This piece carries one motor of a 5-inch racing quadcopter. Positions are from the frame's middle, x forward, y left, for the front left corner.

- Two flat plates, 5 mm apart, clamp its root and reach 5 mm past an M3 screw at (24, 11).
- A second M3 screw at (24, 0) is shared with the mirrored piece from the right, so it must pass through both roots.
- A bar 34 x 6 mm and 4.8 mm high is centred on the middle, along x. Its end must take blows from ahead.
- A board screw with a 6 mm head stands at (10, 10).
- The motor's axis is at (66.5, 66.5). Two of its M3 holes, opposite each other on a 16 mm circle, are enough. Its shaft end needs 6 mm clear.

The motor pulls 15 N upward. Crashes are frequent, and each piece must be replaceable alone. We need 1,600 a year over all four corners, preferably in one shape.

Two roots have to share one screw within 5 mm, so they cross in a half lap with 2.5 mm tongues and 0.15 mm of play at the shoulders. Because the lap is exactly half the thickness, the same piece turned over fits the opposite side, and one shape covers all corners.

It is routed from 5 mm twill carbon laminate, with the lap milled in the same set-up as the holes and outline. One direction of the weave runs along the shank, as the sheet is far softer and weaker at 45° to it. The dust is harmful and conducts, so it is extracted at the cutter. The shank is 7 mm wide. At its weakest section, 59 mm from the motor, thrust gives 15 x 59 / (7 x 5² / 6) = 30 MPa, about 6% of the sheet's strength. Phenolic laminate, the only one in stock, would carry that at about a quarter of its strength, but the motor would rise about 2.5 mm. It is also too weak for crashes: it would break at about 4 x 15 = 60 N at the motor, while a 0.5 kg craft stopped from 10 m/s within 50 mm meets 0.5 x 10² / (2 x 0.05) = 500 N. So the carbon sheet has to be ordered. At about 50 GPa and 500 MPa, the motor rises about 0.4 mm and the shank holds to about 250 N, four times as much as in phenolic; the hardest crashes will still break it.

The root wraps the corner of the bar with 0.1 mm of play, so a frontal blow passes into it. At the motor, ears of 2.9 mm radius support the whole screw heads, and an egg-shaped relief clears 6.5 mm about the axis.

CAD program (FreeCAD, mm):

```python
"""Arm. Origin at the M3 screw at (24, 11), on the underside, x along the shank. One arm fits all four corners: two are turned over."""

import FreeCAD as App
import Part
from FreeCAD import Vector
from math import atan2, cos, degrees, hypot, radians, sin, sqrt, tan

WHEELBASE = 188
MOTOR_XY = WHEELBASE / 2 / sqrt(2)
POST_X, POST_Y = 24, 11
ARM_T = 5  # twill carbon laminate, its weave along x
M3_CLEAR = 3.1
INSIDE_R = 1.1  # tightest inside corner of the routed pieces
ARM_LENGTH = hypot(MOTOR_XY - POST_X, MOTOR_XY - POST_Y)
ARM_ANGLE = degrees(atan2(MOTOR_XY - POST_Y, MOTOR_XY - POST_X))
SHANK_W, SHANK_SHIFT = 7, -0.3
MOTOR_PCD, MOTOR_TURN = 16, -45  # motor standard 16 x 16: two of its four M3 holes on a 16 mm circle
EAR_R = 2.9  # round each motor screw: it carries the whole head, on a wall of nearly half the hole
EAR_X = MOTOR_PCD / 2 + EAR_R
MOTOR_PAD = [(EAR_X, -1.9, EAR_R), (EAR_X, EAR_R, EAR_R), (5.5, EAR_R, 10), (0, 5.1, 5), (-5.5, EAR_R, 10), (-EAR_X, EAR_R, EAR_R)]  # about the motor, along its holes
RELIEF_D = 6.5  # about the motor's axis, for the clip on its shaft
RELIEF_TIP_D, RELIEF_TIP_AT = 4, (-2.1, -1.2)  # the narrow end of the egg
NECK_FRONT, NECK_BACK = (63.2, 30), (57.2, 12)  # where the shank widens to the pad: distance along it, radius
ROOT_FACE_X, ROOT_SWEEP_R = 29.2, 22
ROOT_FLARE = (7, 15)  # where the shank widens to the root: distance along it, radius
ROOT_HEEL = (18.3, 12.4, 1.5)  # the root's sizes are in the frame's axes, for the front left arm
ROOT_KEY_X = 15.1  # the root wraps the end of the bar back to here
LAP_HALF, LAP_PLAY = 4.8, 0.15  # the two arms of a pair cross in a half lap
SPINE_L = 34
SPINE_W = 6
KEY_PLAY = 0.1  # a side, between the root and the bar


def rounded(corners):
    """The face inside a ring of corners (x, y, radius)."""
    count = len(corners)
    points = [Vector(x, y, 0) for x, y, r in corners]
    arcs = []  # start, middle and end of each corner's arc
    for i, (x, y, r) in enumerate(corners):
        to_last = (points[i - 1] - points[i]).normalize()
        to_next = (points[(i + 1) % count] - points[i]).normalize()
        half = to_last.getAngle(to_next) / 2
        reach = r / tan(half)
        middle = points[i] + (to_last + to_next).normalize() * (r / sin(half) - r)
        arcs.append([points[i] + to_last * reach, middle, points[i] + to_next * reach])

    # arcs that overrun each other on a short side meet halfway
    for i in range(count):
        last, this = arcs[i - 1], arcs[i]
        if (this[0] - last[2]).dot(points[i] - points[i - 1]) <= 0:
            last[2] = this[0] = (last[2] + this[0]) * 0.5

    edges = []
    for i, (start, middle, end) in enumerate(arcs):
        if corners[i][2] > 0:
            edges.append(Part.Arc(start, middle, end).toShape())
        following = arcs[(i + 1) % count][0]
        if (following - end).Length > 1e-6:
            edges.append(Part.LineSegment(end, following).toShape())
    return Part.Face(Part.Wire(edges))


def egg(d, tip_d, tip_at):
    """The face of a circle about the origin, drawn out along its tangents to a smaller one."""
    length = hypot(*tip_at)
    c = (d - tip_d) / 2 / length
    s = sqrt(1 - c * c)
    p1 = Vector(c * d / 2, s * d / 2, 0)
    p2 = Vector(c * d / 2, -s * d / 2, 0)
    p3 = Vector(length + c * tip_d / 2, -s * tip_d / 2, 0)
    p4 = Vector(length + c * tip_d / 2, s * tip_d / 2, 0)
    wire = Part.Wire([
        Part.Arc(p1, Vector(-d / 2, 0, 0), p2).toShape(),
        Part.LineSegment(p2, p3).toShape(),
        Part.Arc(p3, Vector(length + tip_d / 2, 0, 0), p4).toShape(),
        Part.LineSegment(p4, p1).toShape(),
    ])
    return Part.Face(wire).rotated(Vector(0, 0, 0), Vector(0, 0, 1), degrees(atan2(*tip_at[::-1])))


def turned(corners, angle, about=(0, 0), to=(0, 0)):
    """Corners turned about one point and carried to another."""
    c, s = cos(radians(angle)), sin(radians(angle))
    return [(to[0] + (x - about[0]) * c - (y - about[1]) * s, to[1] + (x - about[0]) * s + (y - about[1]) * c, r) for x, y, r in corners]


def from_frame(corners):
    """Corners of the front left arm's root, carried from the frame's axes to the arm's."""
    return turned(corners, -ARM_ANGLE, about=(POST_X, POST_Y))


def from_motor(corners):
    """Corners about the motor's axis, carried to the arm's axes."""
    return turned(corners, MOTOR_TURN, to=(ARM_LENGTH, 0))


MOTOR_HOLES = [c[:2] for c in from_motor([(-MOTOR_PCD / 2, 0, 0), (MOTOR_PCD / 2, 0, 0)])]
ROOT_HOLES = [c[:2] for c in from_frame([(POST_X, POST_Y, 0), (POST_X, 0, 0)])]
LAP_CUT = from_frame([(x, y, 0) for x, y in ((ROOT_KEY_X - 2, LAP_HALF + LAP_PLAY), (ROOT_KEY_X - 2, -LAP_HALF - 1),
                                             (ROOT_FACE_X + 2, -LAP_HALF - 1), (ROOT_FACE_X + 2, LAP_HALF + LAP_PLAY))])

back, front = SHANK_SHIFT + SHANK_W / 2, SHANK_SHIFT - SHANK_W / 2
key_x, key_y = SPINE_L / 2 + KEY_PLAY, SPINE_W / 2 + KEY_PLAY
sweep_at = (ROOT_FACE_X - POST_X + front * sin(radians(ARM_ANGLE))) / cos(radians(ARM_ANGLE))
root = from_frame([ROOT_HEEL, (ROOT_KEY_X, key_y, 0.5), (key_x, key_y, INSIDE_R), (key_x, -LAP_HALF, 1), (ROOT_FACE_X, -LAP_HALF, 0)])
outline = [(ROOT_FLARE[0], back, ROOT_FLARE[1]), *root, (sweep_at, front, ROOT_SWEEP_R),
           (NECK_FRONT[0], front, NECK_FRONT[1]), *from_motor(MOTOR_PAD), (NECK_BACK[0], back, NECK_BACK[1])]

arm = rounded(outline).extrude(Vector(0, 0, ARM_T))

relief = egg(RELIEF_D, RELIEF_TIP_D, RELIEF_TIP_AT)
relief = relief.rotated(Vector(0, 0, 0), Vector(0, 0, 1), MOTOR_TURN).translated(Vector(ARM_LENGTH, 0, 0))
arm = arm.cut(relief.extrude(Vector(0, 0, ARM_T)))

for x, y in MOTOR_HOLES + ROOT_HOLES:
    arm = arm.cut(Part.makeCylinder(M3_CLEAR / 2, ARM_T, Vector(x, y, 0)))

arm = arm.cut(rounded(LAP_CUT).extrude(Vector(0, 0, ARM_T / 2)))

result = arm
Part.show(result)
```
